Silicon wafers ride on two flat belts, and each belt turns back over an idler pulley. The pulley runs on two 8 × 19 × 6 bearings on a fixed axle. Distances are in mm along the axle, outward from the side of the block that carries it.

- **Bearings:** side by side from 1.6 to 13.6. Their inner rings stand still. The pulley must hold the outer rings both ways, and touch neither inner rings nor block.
- **Belt:** 10 wide, 0.8 thick, centred at 8.5, pulling with 40 N. Its top must run 16.3 above the axis. It must stay central by itself, and roll off sideways for a change.
- **Wafers:** they lie on the belt and overhang it on both sides, so nothing on the pulley may reach their level.

Speed is up to 600 rpm, in a dry room with occasional wafer splinters. We need 240 a year, two for each conveyor.

Belt height sets the diameter: 2 × (16.3 − 0.8) = 31 mm. Flanges would have only 0.8 mm before they touched a wafer, and would stop the belt from rolling off. So the rim is crowned instead, 0.25 mm higher in the middle than at its edges. It is 14 mm wide, which gives the belt 2 mm on each side.

The outer rings turn under a steady pull and would creep in a loose seat. The seat is therefore 18.99 mm for 19 mm rings, a light press fit. A lip with a 17 mm bore stops them on the inside and touches only the outer ring. A circlip in a 20 mm groove holds them on the outside.

To make room for the lip, a 22 mm hub stands 1 mm out of the rim. It ends 0.5 mm from the block.

The pulley is turned from 6061-T6. Seat, groove and crown are cut in one chucking, so the rim runs true to the bearings. It is anodised black.

The part in OpenSCAD (millimetres):

```openscad
// Idler pulley. Two 698 bearings are pressed in from outside, between a lip and a circlip.
// Origin on the axis in the middle of the rim, 8.5 mm from the side of the block; +z points outward.

$fn = 96;

SMALL_WASHER = [6.4, 11, 1.6];
BEARING_698 = [8, 11.5, 19, 6];
SEAL_RIM = 1;
CIRCLIP_D = 20;
CIRCLIP_GROOVE = 1.1;
HUB_PRESS = 0.01;
LEAD_IN = 0.4;
PULLEY_D = 31;
PULLEY_W = 14;
CROWN = 0.25;
PULLEY_EDGE = 0.4;
BELT_Y = 42.5;
HUB_D = 22;
IDLER_HEAD_W = 68;
IDLER_SEAT_D = BEARING_698[2] - HUB_PRESS;
IDLER_SEAT_L = 2 * BEARING_698[3];
IDLER_BEARING_Y = IDLER_HEAD_W / 2 + SMALL_WASHER[2];
IDLER_RECESS = BELT_Y + PULLEY_W / 2 - IDLER_BEARING_Y - IDLER_SEAT_L;
IDLER_LIP = 1;
IDLER_LIP_D = BEARING_698[2] - 2 * SEAL_RIM;
eps = 0.01;

// Half section of a flat-belt pulley.
module crowned_rim() {
    rim = PULLEY_D / 2 - CROWN;
    half = PULLEY_W / 2;
    land = half - PULLEY_EDGE;
    crown_r = (land * land + CROWN * CROWN) / (2 * CROWN);
    sweep = asin(land / crown_r);
    steps = 24;
    polygon(concat(
        [for (i = [0 : steps])
            let (a = sweep * (2 * i / steps - 1))
            [PULLEY_D / 2 - crown_r * (1 - cos(a)), crown_r * sin(a)]],
        [[rim - PULLEY_EDGE, half], [0, half], [0, -half], [rim - PULLEY_EDGE, -half]]
    ));
}

// A cylinder that hangs down from the origin.
module stud(d, length) {
    translate([0, 0, -length]) cylinder(d = d, h = length);
}

difference() {
    union() {
        rotate_extrude() crowned_rim();
        stud(HUB_D, PULLEY_W / 2 + IDLER_LIP);
    }

    // Lip
    translate([0, 0, PULLEY_W / 2 + eps])
        stud(IDLER_LIP_D, PULLEY_W + IDLER_LIP + 2 * eps);

    // Bearing seat and its lead-in
    translate([0, 0, PULLEY_W / 2 - IDLER_RECESS - IDLER_SEAT_L])
        cylinder(d = IDLER_SEAT_D, h = IDLER_RECESS + IDLER_SEAT_L + eps);
    translate([0, 0, PULLEY_W / 2 - LEAD_IN])
        cylinder(r1 = IDLER_SEAT_D / 2, r2 = IDLER_SEAT_D / 2 + LEAD_IN + eps, h = LEAD_IN + eps);

    // Circlip groove
    translate([0, 0, PULLEY_W / 2 - IDLER_RECESS])
        cylinder(d = CIRCLIP_D, h = CIRCLIP_GROOVE);
}
```
